A combat robot's box is open on top and needs a cover that takes knocks from opponents and comes off between fights. It rests on eight posts, 20 mm across and tapped M5. From the axle's middle (x aft, y sideways, mm) they stand at x −100, 50 and 198 with y ±190, and at (297, ±70), all with their tops 80 above the axle.

The wheels are 270 in diameter and fill y 218 to 298 on each side. Behind them the cover should spread to their outer faces, to fend opponents off the backs of the tyres. A 12 mm pilot lamp goes at (−52, 168). The walls below are aluminium, 406 apart over their outsides, with the front one leaning out to x −122 at the top. Keep it under half a kilogram; one is needed a year.

A cover that is hit should bend and spring back, so I choose polycarbonate, 2 mm thick: about 0.2 m² weighs 0.47 kg. Aluminium of that thickness would weigh more than twice as much and keep its dents. A laser chars polycarbonate, so the sheet is routed.

Beside the wheels the edge runs at y 205, just outside the walls and 13 mm from the tyres. From x 158 it steps out to y 297. That edge is 177 mm from the axle, so it clears the tyre by 42 mm. Behind x 200 the sides taper in toward the tail.

The corners, including the inner ones at the step, have a 12 mm radius, because a sharp notch is where polycarbonate starts to crack. The two front corners have 4 mm.

The M5 screws pass through 6.6 mm holes. Over 380 mm and 30 degrees the plastic grows about half a millimetre more than the hull, and the holes leave room for it. The lamp gets 12.2 mm.

The part in CadQuery (millimetres):

```python
"""Lid. x and y run from the axle's middle; z runs up from the lid's underside, 80 above the axle."""

import cadquery as cq

LEFT, RIGHT = -1, 1
SIDES = (LEFT, RIGHT)
CLEAR = {3: 3.4, 4: 4.5, 5: 5.5, 6: 6.6, 8: 9}
FLANGE_HOLE = 13  # from a wall's outside in to the middle of its posts
REAR_X = 310
HALF_W = 203
LID_T = 2
LID_PLAN = ((-123, 205), (158, 205), (158, 297), (200, 297), (328, 148))
LID_CORNER_R = 12
LID_POSTS = [*[(x, s * (HALF_W - FLANGE_HOLE)) for x in (-100, 50, 198) for s in SIDES], *[(REAR_X - FLANGE_HOLE, s * 70) for s in SIDES]]
LAMP_AT = (-52, 168)
LAMP_HOLE = 12.2


def both_sides(half):
    """An outline from its right half."""
    return [*half, *[(x, -y) for x, y in reversed(half)]]


lid = (
    cq.Workplane("XY")
    .polyline(both_sides(LID_PLAN))
    .close()
    .extrude(LID_T)
    .edges("|Z")
    .edges("<X")
    .fillet(4)
    .edges("|Z")
    .filter(lambda e: e.Center().x > 0)
    .fillet(LID_CORNER_R)
)

lid = (
    lid.faces(">Z")
    .workplane(origin=(0, 0, LID_T))
    .pushPoints(LID_POSTS)
    .hole(CLEAR[6])  # wide, for the plastic to grow
    .pushPoints([LAMP_AT])
    .hole(LAMP_HOLE)
)

result = lid
```
